This frame holds a 12.1 inch touch display in the front of a delivery robot's screen. All places are from the middle of the screen's front face. The display's glass front is 262 × 164 mm and stands 3 mm proud of a rim of 276 × 178 mm, which must be carried from the front. The housing's mouth is 298 × 204 mm with 17 mm corners, and inside it has four screw seats, 14 mm behind the face, 112 mm to each side and 93.5 mm above and below. A small camera with a 6 mm lens looks out 94.5 mm above the middle. The display weighs 480 g and warms the frame by up to 30 °C, and it must not be squeezed. Guests touch it and staff wipe it all day. The yearly number is 3,000.

Heat widens the gap round the glass, as the frame's window grows more than the glass does. PC-ABS grows by about 70 millionths per degree and glass by about 9, so over 262 mm and 30 °C they differ by 0.5 mm, a quarter at each side. The window is 264.2 × 166.2 mm, which leaves 1.1 mm all round. Cold narrows it: 30 °C below the workshop's warmth takes a quarter of a millimetre at each side. The rest is for the mould's tolerance and for laying the display in by hand.

Behind the window's edge, 5.9 mm of frame laps over the display's rim: room for a 5 mm band of foam tape. The tape holds the display without a single screw and gives as the two grow apart.

The frame is a 3 mm plate, 296.8 × 202.8 mm, so there is 0.6 mm to the housing, enough to hide what the mould's gate leaves on the lower edge.

Four bosses reach back to the housing's seats and take tapping screws from behind, so none shows in front. At 6.4 mm across they clear the display's rim by 1.3 mm. The camera gets a 6.4 mm hole. One injection mould forms plate, bosses and window together.

CAD program (OpenSCAD, mm):

```openscad
// Screen bezel.

$fn = 96;

SIDES = [1, -1];  // the robot's left, its right
WALL = 3;  // all shells
LONG_DRAFT = 0.7;  // deep draws, ribs and bosses
PIN_DRAFT = 0.5;  // cored screw holes
SCREEN_W = 304;
SCREEN_H = 210;
SCREEN_CORNER = 20;
// 12.1 inch, 1280 x 800: its active area is 261.1 x 163.2
VIEW_W = 262;
VIEW_H = 164;
EYE_V = 94.5;
LCD_ROOM = 1.1;
BEZEL_GAP = 0.6;  // to the housing: room for the gate's vestige
BEZEL_BOSSES = [for (s = SIDES, k = SIDES) [s * 112, k * 93.5]];
eps = 0.01;

// A rounded rectangle about the origin, set in by inset.
module centred(w, h, r, inset = 0) {
    offset(r = r - inset)
        square([w - 2 * r, h - 2 * r], center = true);
}

// A round peg from start to end along z; its sides lean in by that angle on the way.
module peg(d, start, end, lean) {
    h = abs(end - start);
    tip = d / 2 - h * tan(lean);
    translate([0, 0, min(start, end)])
        cylinder(h = h, r1 = start < end ? d / 2 : tip, r2 = start < end ? tip : d / 2);
}

module bezel() {
    difference() {
        union() {
            translate([0, 0, -WALL])
                linear_extrude(WALL)
                    centred(SCREEN_W, SCREEN_H, SCREEN_CORNER, WALL + BEZEL_GAP);
            for (p = BEZEL_BOSSES)
                translate(p)
                    peg(6.4, 1 - WALL, -14, LONG_DRAFT);
        }

        // screw holes
        for (p = BEZEL_BOSSES)
            translate(p)
                peg(2.3, -14 - eps, -WALL, PIN_DRAFT);

        // window and eye
        translate([0, 0, -WALL - eps])
            linear_extrude(WALL + 2 * eps) {
                centred(VIEW_W + 2 * LCD_ROOM, VIEW_H + 2 * LCD_ROOM, 1 + LCD_ROOM);
                translate([0, EYE_V])
                    circle(3.2);
            }
    }
}

bezel();
```
